A simulator's control stick tilts in a gimbal ring that hangs beneath a steel deck plate. One of these supports stands at each side of the ring and carries an end of its pivot.

- Datum: the pivot axis, level and running sideways. The deck plate's underside is 17 above it.
- The ring's side face is 1 mm from the support. A 12 mm pin reaches 16 out of it and turns ±15° in a flanged plain bush: 14 outside, 12 long, flange 1 thick.
- Two M8 screws come down through the 8 mm deck plate, 46 apart fore and aft, 13 outboard of the ring's face.
- Load at the pivot: 2.7 kN level. Fore and aft, two supports share it, with up to 1.9 kN on one; sideways, one takes it all through the bush's flange.
- Indoors, 40 a year.

With only 17 mm between pivot and deck plate, there is no room for a foot with screws beside it. The part is therefore a plain block, tapped from its top edge: 66 long, 32 high and 24 thick, milled from 6061 plate.

Sideways load sets the thickness. It acts 17 below the plate and tips the block about its edge, 12 from the screws: 2.7 x 17 / 12 = 3.8 kN, or 1.9 kN for each M8. The 24 mm also leaves 8 of metal on both sides of the threads, which are 16 deep.

The bush sits in a reamed 14 hole. Fore and aft its share of the load is up to 1.9 kN on 12 x 12 mm, 13 MPa. Below the hole 8 mm of metal remains, and the lower corners are rounded to 8.

The part in build123d (millimetres):

```python
"""Gimbal hanger, drawn lying on its side: the pivot axis is z, and y points up to the deck plate."""

from collections import defaultdict
from typing import NamedTuple
from build123d import *

LEAD_IN = 0.5
DECK_1 = 980
SKIN = 5
STEEL = 8
FRAME_1 = DECK_1 - SKIN
PIVOT_SEAT = 14
CYCLIC_Z = 950
HANGER_L, HANGER_T, HANGER_H, HANGER_PITCH = 66, 24, FRAME_1 - STEEL - CYCLIC_Z, 46
PITCH = {3: 0.5, 4: 0.7, 5: 0.8, 6: 1, 8: 1.25, 10: 1.5, 12: 1.5, 16: 1.5, 20: 1.5, 25: 1.5}  # from M12: gland threads
Y = Vector(0, 1, 0)
Z = Vector(0, 0, 1)
UP = (Align.CENTER, Align.CENTER, Align.MIN)


def mirrored(half):
    return [*half, *[(-p[0], *p[1:]) for p in reversed(half)]]


class Bore(NamedTuple):
    """A hole from its mouth. thread: how deep it is tapped, d being the thread's size; sink: the mouth's chamfer or countersink, across."""
    at: Vector
    along: Vector
    d: float
    depth: float
    through: bool = False
    thread: float = 0
    ream: bool = False
    flat: bool = False
    point: bool = False
    sink: float = 0


def drilled(points, along, d, depth, through=True, **more):
    return [Bore(Vector(p), along, d, depth, through, **more) for p in points]


def tapped(points, along, m, thread, through=False):
    return drilled(points, along, m, thread if through else thread + 3 * PITCH[m], through, thread=thread)


def reamed(points, along, d, depth, through=True):
    return drilled(points, along, d, depth, through, ream=True, sink=d + 2 * LEAD_IN)


def drill(holes):
    """Cuts the holes in the piece that is being built, one pattern for each size."""
    patterns = defaultdict(list)
    for hole in holes:
        patterns[hole._replace(at=None, along=None)].append(Plane(hole.at, z_dir=hole.along))
    for hole, mouths in patterns.items():
        with Locations(*mouths):
            if hole.thread:
                Cylinder(hole.d / 2, hole.thread, align=UP, mode=Mode.SUBTRACT)
            if hole.depth > hole.thread:
                Cylinder((hole.d - (PITCH[hole.d] if hole.thread else 0)) / 2, hole.depth, align=UP, mode=Mode.SUBTRACT)
            if hole.point:
                with Locations((0, 0, hole.depth)):
                    Cone(hole.d / 2, 0, 0.3 * hole.d, align=UP, mode=Mode.SUBTRACT)
            if hole.sink:
                Cone(hole.sink / 2, hole.d / 4, hole.sink / 2 - hole.d / 4, align=UP, mode=Mode.SUBTRACT)


def outline(points, plane=Plane.XY):
    """A sketch through corners (x, y), or (x, y, radius)."""
    with BuildSketch(plane, mode=Mode.PRIVATE) as sketch:
        corners = [tuple(p[:2]) for p in points]
        turn = sum(a[0] * b[1] - a[1] * b[0] for a, b in zip(corners, corners[1:] + corners[:1]))
        Polygon(*(corners if turn > 0 else corners[::-1]), align=None)
        for x, y, radius in (p for p in points if len(p) == 3):
            corner = sketch.vertices().sort_by_distance((x, y, 0))[0]
            fillet(corner, radius) if radius > 0 else chamfer(corner, -radius)
    return sketch.sketch


HANGER = mirrored([(HANGER_L / 2, -15, 8), (HANGER_L / 2, HANGER_H)])
HANGER_HOLES = (reamed([(0, 0, HANGER_T)], -Z, PIVOT_SEAT, HANGER_T)
                + tapped([(s * HANGER_PITCH / 2, HANGER_H, HANGER_T / 2) for s in (1, -1)], -Y, 8, 16))
sketch = outline(HANGER)
thickness = HANGER_T
holes = HANGER_HOLES
windows = ()

with BuildPart() as piece:
    extrude(sketch, thickness, dir=Z)
    for window in windows:
        extrude(window, thickness, dir=Z, mode=Mode.SUBTRACT)
    drill(holes)

result = piece.part
```
